- Carries the end of a knuckle pin in the nylon cheek of a prosthetic finger. Each finger has two cheeks.
- The pin is 2.97 mm across and does not turn in the cheek. Its heads, 4.5 to 5 mm across, clamp over 13.6 mm.
- The metal fork between the cheeks needs 8.5 mm of free width.
- The cheek is rounded to a 6 mm radius about the pin and will be bored to suit this part.
- One cheek of each finger also has a 2.4 mm hole, to let another pin in. Its middle is 6 mm from the knuckle pin's axis, towards the fingertip, which is the side that an overload presses.
- An overload puts up to 690 N on each cheek, across the pin. The nylon yields at roughly 45 MPa.
- Damp palms, indoors.
- 1,200 are needed a year.

On a bare 3 mm pin, 690 N over 2.5 mm of cheek would be 92 MPa, twice what the nylon stands. The load needs a larger diameter. The ring is 6.95 mm across, and its lead-in, which does not bear, is only 0.1 mm long. That leaves 2.4 mm to bear, at about 41 MPa, under yield but with little to spare. A lead-in of 0.3 mm would leave 2.2 mm, at 45 MPa, which is at yield.

The cheek keeps 2.5 mm of nylon between its 7 mm bore and its rounded edge, but only 1.3 mm between the bore and the 2.4 mm hole, on the side that the overload presses. That wall is the weak spot, and a cheek with the hole should be loaded to 690 N before the batch is made.

The length follows from the clamping: half of 13.6 less 8.5 is 2.55 mm. I make it 2.5, so the pin's heads bear on steel and the inner end stays out of the fork's room.

It is a plain ring, turned from 303 bar, which cuts freely and does not rust. A small lead-in at the inner end helps it into the bore, and the 0.05 mm between ring and bore is left for adhesive.

The model, in FreeCAD:

```python
"""Knuckle sleeve. Spreads the knuckle pin's load over the nylon cheek."""

import FreeCAD as App
import Part
from FreeCAD import Vector

PIVOT = 3
LEAD_IN = 0.1  # short, because it does not bear on the nylon
SLEEVE_SEAT, SLEEVE_BOND, SLEEVE_L = 7, 0.05, 2.5


def turned(*profile):
    """A profile of corners (radius, z), revolved about z."""
    points = [Vector(radius, 0, z) for radius, z in profile]
    face = Part.Face(Part.makePolygon(points + points[:1]))
    return face.revolve(Vector(0, 0, 0), Vector(0, 0, 1), 360)


r = (SLEEVE_SEAT - SLEEVE_BOND) / 2
sleeve = turned((PIVOT / 2, 0), (r, 0), (r, SLEEVE_L - LEAD_IN), (r - LEAD_IN / 2, SLEEVE_L), (PIVOT / 2, SLEEVE_L))

result = sleeve
Part.show(result)
```
